The lower arm of a welding robot may lean against a table or fixture at creep speed. A bumper on its front must take that push.

- It sits on an upright flat pad, 54 mm square, whose middle is 315 mm above the arm's pivot.
- The pad has an M6 thread in its middle. The hardware is shared with the arm's other bumpers: a steel sleeve 10 mm across and 4 mm long, a washer 12 × 1.6 mm, and a button-head screw whose head is 10.5 mm across and 3.3 mm high.
- The pivot pushes with up to 8,400 N m, its drive's peak, which is 26.7 kN here.
- At least 10 mm of squeeze before anything meets the screw.
- Oil and spatter; 5 to 45 °C.
- Yearly need: 300.

26.7 kN needs area, so the block nearly fills the pad: 52 mm square at the foot and 50 mm at the face. Less the screw's hole and the rounded corners, the face has about 2,325 mm², which gives 11.5 MPa. NBR suits the oil, and a two-part press mould suits the shape; the taper of 1 mm a side lets the block out.

Height follows from the stroke. Sleeve, washer and screw head stand 4 + 1.6 + 3.3 = 8.9 mm high. At 20 mm the block leaves 11.1 mm before metal is reached.

Whether the push uses that up depends on the rubber's hardness. For a block of this shape the stress is about 1.3 × E/3 × (1/λ² − λ), where λ is the share of the height that is left. At 70 Shore A, with E = 5.5 MPa, 11.5 MPa squeezes it by 11.3 mm, and the table meets the screw. The NBR is therefore ordered at 80 Shore A, ±5: with E = 9.4 MPa it gives way by 9.1 mm, which leaves 2 mm. At 75, the softest that the order allows, E is 7.1 MPa and it gives way by 10.3 mm, which still leaves 0.8 mm.

The hole is 9.6 mm wide for the first 4.5 mm, so it grips the 10 mm sleeve. Above that it opens to 13 mm for the washer, and tapers to 14 mm at the face. The sleeve is only 4 mm long, so the washer pinches the rubber by 0.5 mm while the screw tightens on steel.

The model, in FreeCAD:

```python
"""Damper. The origin is the middle of the pad's face, and z points out of the pad, which is level on the upright arm."""

import math

import FreeCAD as App
import Part
from FreeCAD import Vector

DAMPER_SIZES, DAMPER_T = {"Damper": (52, 52), "Shoulder damper": (48, 40), "Elbow damper": (28, 36)}, 20
DAMPER_SLEEVE = 4  # the screw clamps this steel, not the rubber, which has 11 mm of stroke


def outline(u, v, r, z):
    """A closed rectangle from (-u, -v) to (u, v) at height z, with corners of radius r."""
    arcs = []
    for x, y, start in ((r - u, r - v, 180), (u - r, r - v, 270), (u - r, v - r, 0), (r - u, v - r, 90)):
        angles = [math.radians(start + turn) for turn in (0, 45, 90)]
        arcs.append([Vector(x + r * math.cos(a), y + r * math.sin(a), z) for a in angles])
    edges = []
    for arc, following in zip(arcs, arcs[1:] + arcs[:1]):
        edges += [Part.Arc(*arc).toShape(), Part.LineSegment(arc[2], following[0]).toShape()]
    return Part.Wire(edges)


name = "Damper"  # NBR of 80 Shore A: at 70 the table would meet the screw

u, v = (size / 2 for size in DAMPER_SIZES[name])
block = Part.makeLoft([outline(u, v, 5, 0), outline(u - 1, v - 1, 5, DAMPER_T)], True, True)

step = DAMPER_SLEEVE + 0.5
block = block.cut(Part.makeCylinder(9.6 / 2, DAMPER_T))
block = block.cut(Part.makeCone(13 / 2, 14 / 2, DAMPER_T - step, Vector(0, 0, step)))

result = block
Part.show(result)
```
